A glider rises when oil fills a ring-shaped bladder outside its hull. Two identical halves, joined at a middle plane, make the bladder. Datum: that plane, on the ring's axis.

- Each half holds about 425 cm³ of mineral oil, and folds nearly flat as it empties, several times a day.
- The ring sits on a drum 63.6 mm across. In assembly it slides over a 59 mm flange.
- Flat cheeks stand 36 mm to either side of the datum.
- The surrounding cover has an inner radius of 90 mm at the datum and 82 mm at the cheek.
- Each half has one connection, 50 mm off the axis and parallel to it, for a barbed stem of 9.3 mm, 10.6 at the barb. One serves for oil, the other for bleeding air.
- Sea water at 2 to 30 °C; pressure is equal inside and out.
- 60 a year.

Oil inside and sea water outside call for nitrile rubber, and daily folding for a thin wall: 2 mm. The half is a ring-shaped trough, 35 mm deep, between radii of 35 and 76 mm. It holds about 421 cm³; the rubber stretches for the last 1%. Rounded corners, 8 mm outside, spread the folds.

It is pressed in a two-part mould. Trough and spout both point along the axis, so the mould opens straight, and one mould makes both halves. Turned a quarter against its twin, the second half brings its spout to the upper side, but not to the highest point: with the axis level, the spout's bore reaches 54.5 mm above it and the trough 74 mm, which would trap nearly 90 cm³ of air. So the bladder is bled with its axis upright and this spout uppermost.

Flat rims, 5 mm wide inside and 6 mm outside, give the seam its area for vulcanising. The inner rim leaves a 64 mm opening, which passes the 59 mm flange and sits on the drum with 0.4 mm to spare. The spout has a 9 mm bore, so it grips the stem, and is 16 mm long, enough for a clamp behind the barb.

The part in OpenSCAD (millimetres):

```openscad
// Bladder half.

$fn = 192;

OIL_PORT = [50, 0];
BLADDER_L = 35;
BLADDER_R = [35, 76];
BLADDER_WALL = 2;
SPOUT_D = 9;
SPOUT_L = 16;
eps = 0.01;

module rod(d, z0, z1, at = [0, 0]) {
    translate([at[0], at[1], z0])
        cylinder(d = d, h = z1 - z0);
}

// The trough of one half, so far inside its outer skin.
// Its open ends run on by extra.
module bladder_body(inset, extra = 0) {
    r = 8 - inset;
    x0 = BLADDER_R[0] + inset;
    x1 = BLADDER_R[1] - inset;
    top = BLADDER_L - inset;

    rotate_extrude()
        hull() {
            translate([x0, -extra])
                square([x1 - x0, top - r + extra]);
            for (x = [x0 + r, x1 - r])
                translate([x, top - r])
                    circle(r);
        }
    rod(SPOUT_D + 2 * (BLADDER_WALL - inset), BLADDER_L - 4, BLADDER_L + SPOUT_L + extra, OIL_PORT);
}

difference() {
    union() {
        rod(2 * BLADDER_R[1] + 8, 0, BLADDER_WALL);  // seam flanges
        bladder_body(0);
    }
    rod(2 * BLADDER_R[0] - 6, -eps, BLADDER_WALL + eps);
    bladder_body(BLADDER_WALL, eps);
}
```
